Background: in a circuit breaker, each moving contact arm swings in a U-shaped steel carrier. This part is its pivot.

Requirements:
- Carrier legs: 1.2 mm thick, 7.1 mm apart inside. Their holes are pierced to suit.
- Between the legs sit the arm, 4 mm thick, and a 1.2 mm link or spacer on each side of it. All must stay free to turn.
- The links push on the pivot with about 80 N, and the arm pushes back with about 50 N.
- The arm swings about 7° at every operation, for at least 5,000 operations.
- The pivot is fitted last, from one side, and must never work loose.
- 200,000 a year.

The danger is in the fixing: riveting a plain pin would draw the two legs together and jam the arm. So the pin has a shoulder. It is cold-headed in one piece, which suits a small stepped pin in this number.

- A head 4.4 mm across and 0.8 mm thick stops it against the first leg.
- The 3 mm shank is 8.3 mm long: one leg plus the gap. It ends against the inner face of the second leg.
- A 2.2 mm tail passes through that leg and is riveted over. Only this leg is squeezed, and the 7.1 mm gap stays open.
- The program draws the tail as riveted, with a head 3.6 mm across and 0.8 mm thick. The pin is made with a straight tail about 3.4 mm long: 1.2 mm for the leg, and the rest to fill the hole and form that head.

Strength is no issue. Even if the tail carried all 80 N, its 3.8 mm² would see 21 MPa. The steel is zinc-plated and not hardened, so the tail rivets easily.

The part in build123d (millimetres):

```python
"""Arm pin, drawn with its tail riveted over."""

from build123d import *

T = 1.2  # thickness of the carrier's legs and of the links
PIN = 3
STOUT_PIN = 4
TAILS, HEAD_OVER, HEAD_T = {PIN: 2.2, STOUT_PIN: 3}, 1.4, 0.8  # tail diameter for each shank; how much wider a head is than its shank or tail; head thickness
FRAME_IN = 11.85
YOKE_IN = 10.5
CARRIER_IN = 3.55
MAGNET_T = 1.5
MAGNET_IN = 10.75
CUT = Mode.SUBTRACT


def disc(centre, d):
    return Pos(Vector(centre)) * Face(Wire.make_circle(d / 2))


def upright(face, start, end, mode=Mode.ADD, draft=0):
    """Extrudes a plan outline from one height to another, narrowing by the draft."""
    way = (0, 0, end - start)
    prism = Solid.extrude((Pos(0, 0, start) * face).face(), way)
    if draft:
        prism = prism.draft(prism.faces().sort_by(Axis.Z)[1:-1], Plane((0, 0, start), z_dir=way), draft)
    add(prism, mode=mode)


def tail_steps(d, t=T):
    return [(TAILS[d], t), (TAILS[d] + HEAD_OVER, HEAD_T)]


PINS = {"frame": (PIN, FRAME_IN, T), "cradle": (STOUT_PIN, FRAME_IN, T), "reset": (PIN, YOKE_IN, T),
        "arm": (PIN, CARRIER_IN, T), "armature": (PIN, MAGNET_IN, MAGNET_T)}  # diameter, and half width and strip of the U it spans
PIN_STEPS = {name: [(d + HEAD_OVER, HEAD_T), (d, 2 * half + t), *tail_steps(d, t)] for name, (d, half, t) in PINS.items()}
steps = PIN_STEPS["arm"]
bore = None

z = 0
with BuildPart() as piece:
    for d, length in steps:
        upright(disc((0, 0), d), z, z + length)
        z += length
    if bore:
        upright(disc((0, 0), bore[0]), z, z - bore[1], CUT)

result = piece.part
```
